This leg carries a driven wheel of a field robot on its inboard side. Take the axle as datum; the ground is 325 mm below it.

- Above: a fork top of S355, 160 mm long in the direction of travel, with its underside at +353 mm. The leg is welded under it, and its edge is flush with the leg's inboard face.
- Inboard: a gearbox with a 124 mm pilot and a 190 mm flange.
- Outboard: a spindle with a 190 mm flange and six M10 threads on a 168 mm circle. The screws pass through motor, gearbox and leg into it.

Worst cases, one at a time: 4.9 kN fore and aft at the ground; 4.3 kN along the axle, with the tilting moment shared by vertical loads in this leg and an outer one; and 1,600 N m of drive torque about the axle. Mud and stones all round. The yearly need is 80.

The force along the axle settles the thickness, because it bends the leg across its thin side. At the fork top the moment is 4.3 kN × 0.353 m = 1.5 kN m. A plate 160 mm wide and 20 mm thick sees 142 MPa, which suits S355; at 12 mm it would see about 395 and yield. The fore-and-aft case bends it edgewise, at only 39 MPa.

These stresses need the leg's full section at the weld, and a square top can't give it. The leg is flush with the fork top on the inboard face and at both ends, so a fillet would fit only on the outboard face. Alone, with a 10 mm throat, that fillet would see about 570 MPa from the force along the axle. So both long edges of the top have a 45° bevel 9 mm deep, which leaves a 2 mm root face, for a full-penetration weld from both sides. The leg meets the fork top without a gap, so the root is ground out before the second side is welded.

The outline is laser cut: a straight 160 mm strip that ends in a round eye of 100 mm radius. The eye leaves 10.5 mm of steel outside the 11 mm screw holes. Peak torque puts 1,600 / (6 × 0.084) = 3.2 kN on each screw.

The 124.1 mm bore, the screw holes and the bevels are machined while the plate is flat, before welding. The bore has a 1 mm lead-in on the inboard face, where the gearbox enters.

The model, in FreeCAD:

```python
"""Inner fork leg. The origin lies on the axle, in the inboard face; y is up, and z runs outboard along the axle."""

import FreeCAD as App
import Part
from FreeCAD import Vector
from math import cos, radians, sin, sqrt

FORK_T = 20
FORK_W = 160
FORK_TOP = 378
FORK_TOP_T = 25
INNER_EYE_R = 100
TOP_BEVEL = 9  # on both faces, for a full-penetration weld to the fork top; leaves a 2 mm root face
DRIVE_D = 124
DRIVE_PCD = 168
DRIVE_SCREWS = 6
CLEAR = {3: 3.4, 4: 4.5, 4.8: 5.5, 5: 5.5, 6: 6.6, 8: 9, 10: 11, 12: 13.5}
LEAD_IN = 1


def polar(radius, angle):
    return radius * cos(radians(angle)), radius * sin(radians(angle))


def circle_of(count, pcd, start=0):
    return [polar(pcd / 2, start + 360 * k / count) for k in range(count)]


def holes(d, span, at=((0, 0),)):
    return [Part.makeCylinder(d / 2, span[1] - span[0], Vector(x, y, span[0])) for x, y in at]


def seat(d, span):
    """A bore along z with a lead-in at the second end of its span."""
    way = Vector(0, 0, 1 if span[1] > span[0] else -1)
    end = Vector(0, 0, span[1])
    return [
        Part.makeCylinder(d / 2, abs(span[1] - span[0]), Vector(0, 0, span[0]), way),
        Part.makeCone(d / 2 + LEAD_IN, d / 2, LEAD_IN, end, way * -1),
    ]


DRIVE_HOLES = circle_of(DRIVE_SCREWS, DRIVE_PCD)


def make_inner_fork_leg():
    top = FORK_TOP - FORK_TOP_T
    half = FORK_W / 2
    eye_y = sqrt(INNER_EYE_R**2 - half**2)  # where the sides run into the eye

    right, left = Vector(half, eye_y, 0), Vector(-half, eye_y, 0)
    top_right, top_left = Vector(half, top, 0), Vector(-half, top, 0)
    outline = Part.Wire([
        Part.Arc(left, Vector(0, -INNER_EYE_R, 0), right).toShape(),
        Part.LineSegment(right, top_right).toShape(),
        Part.LineSegment(top_right, top_left).toShape(),
        Part.LineSegment(top_left, left).toShape(),
    ])
    part = Part.Face(outline).extrude(Vector(0, 0, FORK_T))

    top_edges = [e for e in part.Edges if e.BoundBox.YMin > top - 0.01 and e.BoundBox.XLength > FORK_W / 2]
    part = part.makeChamfer(TOP_BEVEL, top_edges)

    for tool in seat(DRIVE_D + 0.1, (FORK_T, 0)) + holes(CLEAR[10], (0, FORK_T), DRIVE_HOLES):
        part = part.cut(tool)
    return part


result = make_inner_fork_leg()
Part.show(result)
```
